Two of these hang from each jaw shaft of a robot's bag gripper and carry the rails that hold the tines under the bag; 1,200 are needed a year. With the jaw shut, the 25 mm shaft has an 8 mm key above and one below, each standing 3 mm proud, and two rails, 30 mm high, lie against the arm 62 mm outward of the shaft's axis, centred 200 and 285 mm below it, each held by an M8 screw. The bag reaches out to straight below the shaft from 215 mm down, one arm may have to take the jaw's whole 245 N m, and every gram counts against the robot's payload in a dusty hall.

Weight points to aluminium, and the keys are where it could fail. With one key, 245 N m press 17.5 kN on 20 x 3 mm of keyway, 292 MPa, above the yield of 6061-T6. Two keys would halve that to 146 MPa if they bore alike. They never quite do, so I count them as one and a half, which makes 194 MPa, still below yield, and the hub has two keyways. A set screw from the inner side stops the arm sliding along the shaft.

I mill it from 20 mm plate, which gives edge threads in the same work and leaves 6 mm of metal each side of an M8 thread. The keyways are broached through the finished bore, as a milling cutter can't leave their square corners.

From a hub of 56 mm the arm cranks outward. Its lower part lies between 24 and 62 mm from the shaft's line, so the bag has 24 mm to spare. It narrows from nearly 50 mm below the hub to 38 mm further down, where a moment of 245 N m makes about 51 MPa, and about 75 MPa where the upper M8 thread cuts the section. It ends at 305 mm, just under the lower rail, and the two threads are 18 mm deep.

CAD program (OpenSCAD, mm):

```openscad
// Jaw arm.

$fn = 96;

PITCH = 1.25;     // M8
TAP_DRILL = 6.8;  // M8
SHAFT_D = 25;
JAW_KEY = [8, 7, 28];
JAW_KEY_SIDES = [90, 270];  // two keys in each hub, above and below the shaft
ARM_T = 20;
ARM_HUB_R = 28;
ARM_OUT = 62;
ARM_SIDE = [[-24, -10], [-8, -60, 60], [24, -150, 120], [24, -305, 6], [ARM_OUT, -305, 4], [ARM_OUT, -130, 150], [26, -4]];
RAILS_Z = [-200, -285];

ARC_STEPS = 16;
eps = 0.01;

function xy(c) = [c[0], c[1]];
function unit(v) = v / norm(v);

// The arc of radius r that rounds corner p between its neighbours a and b.
function corner_arc(a, p, b, r) =
    let (
        u = unit(a - p),
        v = unit(b - p),
        half = acos(u * v) / 2,
        centre = p + unit(u + v) * r / sin(half),
        start = p + u * r / tan(half) - centre,
        from = atan2(start[1], start[0]),
        turn = sign(v[0] * u[1] - v[1] * u[0]) * (180 - 2 * half)
    )
    [for (i = [0 : ARC_STEPS])
        let (t = from + turn * i / ARC_STEPS)
        centre + r * [cos(t), sin(t)]];

// A polygon through corners [x, y] or [x, y, radius].
module outline(corners) {
    n = len(corners);
    polygon([
        for (i = [0 : n - 1])
            let (c = corners[i])
            each len(c) > 2
                ? corner_arc(xy(corners[(i + n - 1) % n]), xy(c), xy(corners[(i + 1) % n]), c[2])
                : [xy(c)]
    ]);
}

// Blind thread down from z = 0, drilled three pitches deeper.
module tapped(d, depth) {
    translate([0, 0, -depth])
        cylinder(d = d, h = depth + eps);
    translate([0, 0, -depth - 3 * PITCH])
        cylinder(d = TAP_DRILL, h = depth + 3 * PITCH);
}

keyway_top = SHAFT_D / 2 + 3.3;  // DIN 6885

module keyway(side) {
    rotate(side)
        translate([0, -JAW_KEY[0] / 2])
            square([keyway_top, JAW_KEY[0]]);
}

module arm_shape(corners) {
    circle(r = ARM_HUB_R);
    outline(corners);
}

// Keyed to the jaw's shaft, with a set screw between the keys.
module keyed_arm(corners) {
    difference() {
        linear_extrude(ARM_T)
            difference() {
                arm_shape(corners);
                circle(d = SHAFT_D);
                for (side = JAW_KEY_SIDES)
                    keyway(side);
            }
        translate([-ARM_HUB_R - eps, 0, ARM_T / 2])
            rotate([0, 90, 0])
                cylinder(d = 8, h = ARM_HUB_R + eps);
    }
}

difference() {
    keyed_arm(ARM_SIDE);
    for (y = RAILS_Z)
        translate([ARM_OUT, y, ARM_T / 2])
            rotate([0, 90, 0])
                tapped(8, 18);
}
```
